Inside a humanoid robot's head, one part has to carry the stereo camera and the head's shells on the neck. Forty are needed a year.

Datum: the neck collar's top is z = 0, on the neck's axis; y points to the back.

- Neck: three M3 screws from above on a 30 mm circle, at 30°, 150° and 270° from the x axis. A cable bush for a 12 mm hole at x = 0, y = 8.
- Camera: 130 g, its flat back at y = -30, its middle at z = 77. M3 threads at x = ±25; its lead leaves the middle of the back and needs a 14 mm opening.
- Face shell: bosses end at y = -30, at x = ±30, z = 34. M3 screws come from behind, through the rear shell's bosses.
- Load: the neck drive's peak of 4.1 N m, forward or back.

The neck offers a level face and the camera an upright one, so an angle of sheet joins them with one bend. I cut it by laser with all its holes, from 2 mm 5052-H32, which takes an inside bend radius of 2 mm.

The foot runs 52 mm back from the camera's plane, past the three neck screws and the cable bush. The upright leg is 91 mm high and ends 14 mm above the camera's screws. The face's two screws pass through the same leg, so that camera and eye openings are located by one face.

The width of 76 mm covers the outer screws at ±30 and stiffens the bend. If the whole neck torque passes there, the stress is 4,100 / (76 × 2² / 6) = 81 MPa, less than half of what the sheet bears before it yields.

The model, in build123d:

```python
"""Head bracket. Here z counts from the floor under the robot: the neck collar's top lies at z = 1436."""

import math
from build123d import *

def polar(r, angle):
    return r * math.cos(math.radians(angle)), r * math.sin(math.radians(angle))


def circle_of(d, count, start=0):
    """Places of a bolt circle."""
    return [polar(d / 2, start + 360 * k / count) for k in range(count)]


CLEAR = {2: 2.4, 2.5: 2.9, 3: 3.4, 4: 4.5, 5: 5.5, 6: 6.6, 8: 9}  # ISO 273 clearance holes
CABLE_BUSH_D = 12
NECK_COLLAR_Z = (1428, 1436)
HEAD_SCREWS = circle_of(30, 3, 30)
NECK_CABLE, NECK_CABLE_D, CAMERA_CABLE = (0, 8), CABLE_BUSH_D, 14
EYE_Z = 1513
BRACKET_T = 2
BRACKET_Y = -30
CAMERA_SCREWS = [(s * 25, EYE_Z) for s in (1, -1)]
VISOR_TIES = [(s * 30, 1470) for s in (1, -1)]
AXES = {"x": Vector(1, 0, 0), "y": Vector(0, 1, 0), "z": Vector(0, 0, 1)}
ORIGIN = [(0, 0)]


def discs(d, places=ORIGIN):
    with BuildSketch() as sketch:
        with Locations(*places):
            Circle(d / 2)
    return sketch.sketch


def outline(places):
    """A polygon; a third number rounds that corner."""
    area = sum(a[0] * b[1] - a[1] * b[0] for a, b in zip(places, [*places[1:], places[0]]))
    with BuildSketch() as sketch:
        Polygon(*[p[:2] for p in (places if area > 0 else places[::-1])], align=None)
        for u, v, r in (p for p in places if len(p) > 2 and p[2]):
            fillet(sketch.vertices().sort_by_distance((u, v, 0))[0], r)
    return sketch.sketch


def pad(sketch, axis, a, b, mode=Mode.ADD):
    """Extrudes the sketch along the axis from a to b."""
    plane = {"x": Plane.YZ.offset(a), "y": Plane.XZ.offset(-a), "z": Plane.XY.offset(a)}[axis]
    return extrude(plane * sketch, abs(b - a), dir=AXES[axis] * math.copysign(1, b - a), mode=mode)


def pocket(sketch, axis, a, b):
    pad(sketch, axis, a, b, Mode.SUBTRACT)


def bent(u, v, to_u, to_v, t):
    """The section of an angle bent at a radius of t; (u, v) is its outer corner."""
    du, dv = math.copysign(t, to_u - u), math.copysign(t, to_v - v)
    return outline([(u, v, 2 * t), (to_u, v), (to_u, v + dv), (u + du, v + dv, t), (u + du, to_v), (u, to_v)])


BRACKET_HALF, BRACKET_REAR, BRACKET_TOP = 38, 22, EYE_Z + 14

low = NECK_COLLAR_Z[1]
with BuildPart() as part:
    pad(bent(BRACKET_Y, low, BRACKET_REAR, BRACKET_TOP, BRACKET_T), "x", -BRACKET_HALF, BRACKET_HALF)
    pocket(discs(NECK_CABLE_D, [NECK_CABLE]) + discs(CLEAR[3], HEAD_SCREWS), "z", low, low + BRACKET_T)
    pocket(discs(CLEAR[3], CAMERA_SCREWS + VISOR_TIES) + discs(CAMERA_CABLE, [(0, EYE_Z)]), "y", BRACKET_Y, BRACKET_Y + BRACKET_T)

result = part.part
```
